A chain case on a dredging robot needs a flat, threaded frame round its assembly opening, for a gasket and a lid.

- Opening: 162 mm along the case, 50 mm across, between two 12 mm side plates of 304 whose edges the frame sits on.
- Lid: 8 mm thick, on a gasket squeezed to 1.7 mm, held by M6 × 16 screws.
- A duplex chain 36 mm wide and a shoe 70 × 49 mm go in through the opening.
- The whole case later slides through a window 86 mm wide; the frame may stand no more than 14 mm above the side plates' edges.
- Ahead, a hood leaves 24 mm beyond the opening.
- Inside is an oil bath, outside up to 30 m of dirty water. Neither may pass along a screw.
- 40 a year.

The oil and the water decide the holes: they must be blind. In a frame 12 mm thick, M6 threads 8 mm deep on 9.5 mm drillings leave 1 mm under the drill's point. The screws reach 6.3 mm into them.

The frame is 17 mm wide all round, making it 196 × 84 mm. That passes the 86 mm window with 1 mm each side and ends 7 mm short of the hood's limit. Along the sides the screws stand 9.5 mm outside the opening, so the gasket has an unbroken band inside them. Eight screws in two rows are about 59 mm apart.

The blank is laser-cut from 304 plate, which welds to the case, and the holes are then drilled and tapped. The inner corners have a radius of 6 mm; the shoe is far shorter than the opening and still goes in. After welding, the gasket's face has to be checked for flatness.

The part in build123d (millimetres):

```python
"""Case rim. x runs along the case, away from the hood, from a point 172 mm ahead of the opening; y = 0 is the opening's middle, and z = 0 lies on the side plates' edges."""

import math
from build123d import *

CASE_HALF = 25
CASE_OPENING = (172, 334)
CASE_RIM = 17
CASE_RIM_T = 12
PITCH = {3: 0.5, 5: 0.8, 6: 1, 8: 1.25, 10: 1.5, 12: 1.75, 16: 2}
SIDES = (-1, 1)
Z = Vector(0, 0, 1)


def rounded(points, radius=0):
    """Edges along a line of points, with an arc at each inner corner; a corner given as (point, r) has a radius of its own."""
    spots = [(p if isinstance(p[0], Vector) else (Vector(p), radius)) if isinstance(p, tuple) else (p, radius) for p in points]
    edges, last = [], spots[0][0]
    for (a, _), (b, r), (c, _) in zip(spots, spots[1:], spots[2:]):
        u, v = (a - b).normalized(), (c - b).normalized()
        half = math.radians(u.get_angle(v)) / 2
        start, end = b + u * (r / math.tan(half)), b + v * (r / math.tan(half))
        if (start - last).length > 1e-6:
            edges.append(Edge.make_line(last, start))
        if r:
            edges.append(Edge.make_three_point_arc(start, b + (u + v).normalized() * (r / math.sin(half) - r), end))
        last = end
    return edges + ([Edge.make_line(last, spots[-1][0])] if (spots[-1][0] - last).length > 1e-6 else [])


def outline(*corners):
    """A face through corners (x, y) or (x, y, radius); the first is sharp."""
    spots = [(Vector(c[0], c[1]), c[2] if len(c) > 2 else 0) for c in corners]
    face = Face(Wire(rounded(spots + spots[:1])))
    return face if face.normal_at().Z > 0 else -face


def window(x0, x1, y0, y1, r, mode=Mode.SUBTRACT):
    with Locations(((x0 + x1) / 2, (y0 + y1) / 2)):
        RectangleRounded(x1 - x0, y1 - y0, r, mode=mode) if r else Rectangle(x1 - x0, y1 - y0, mode=mode)


def chamfered(profile):
    """Corners (r, z) or (r, z, chamfer) of a half section, as plain points."""
    points = []
    for k, (r, z, *c) in enumerate(profile):
        for other in (profile[k - 1], profile[(k + 1) % len(profile)]) if c else ():
            far = math.dist((r, z), other[:2])
            points.append((r + (other[0] - r) * c[0] / far, z + (other[1] - z) * c[0] / far))
        points += [] if c else [(r, z)]
    return points


def half_section(profile):
    return Plane.XZ * outline(*chamfered(profile))


def plain(at, along, d, depth):
    return {"at": tuple(at), "along": tuple(along), "d": d, "depth": depth}


def tapped(at, along, d, depth, pitch=None, drill=None):
    pitch = pitch or PITCH[d]
    return plain(at, along, round(d - pitch + 0.01, 1), drill or depth + 3 * pitch) | {"tap": d, "tap_depth": depth, "pitch": pitch}


def drill(spots):
    """Cuts drilled holes with their 118 degree points; a thread stands at its major diameter."""
    cutters = []
    for h in spots:
        r, thread = h["d"] / 2, [(h["tap"] / 2, 0), (h["tap"] / 2, h["tap_depth"]), (h["d"] / 2, h["tap_depth"])] if "tap" in h else [(h["d"] / 2, 0)]
        cutters.append(Plane(h["at"], z_dir=h["along"]) * Solid.revolve(half_section([(0, 0), *thread, (r, h["depth"]), (0, h["depth"] + 0.6 * r)]), 360, Axis.Z))
    add(cutters, mode=Mode.SUBTRACT)


CASE_LID_SCREWS = [(x, s * (CASE_HALF + CASE_RIM - 7.5)) for k in range(4) for x in [CASE_OPENING[0] - 8 + k * (CASE_OPENING[1] - CASE_OPENING[0] + 16) / 3] for s in SIDES]
CASE_RIM_HOLES = [tapped((*p, CASE_RIM_T), -Z, 6, 8, drill=9.5) for p in CASE_LID_SCREWS]


def case_lid_outline():
    window(CASE_OPENING[0] - CASE_RIM, CASE_OPENING[1] + CASE_RIM, -CASE_HALF - CASE_RIM, CASE_HALF + CASE_RIM, 6, Mode.ADD)


def rim_blank():
    with BuildPart() as rim:
        with BuildSketch():
            case_lid_outline()
            window(*CASE_OPENING, -CASE_HALF, CASE_HALF, 6)
        extrude(amount=CASE_RIM_T)
    return rim.part


with BuildPart() as rim:
    add(rim_blank())
    drill(CASE_RIM_HOLES)

result = rim.part
```
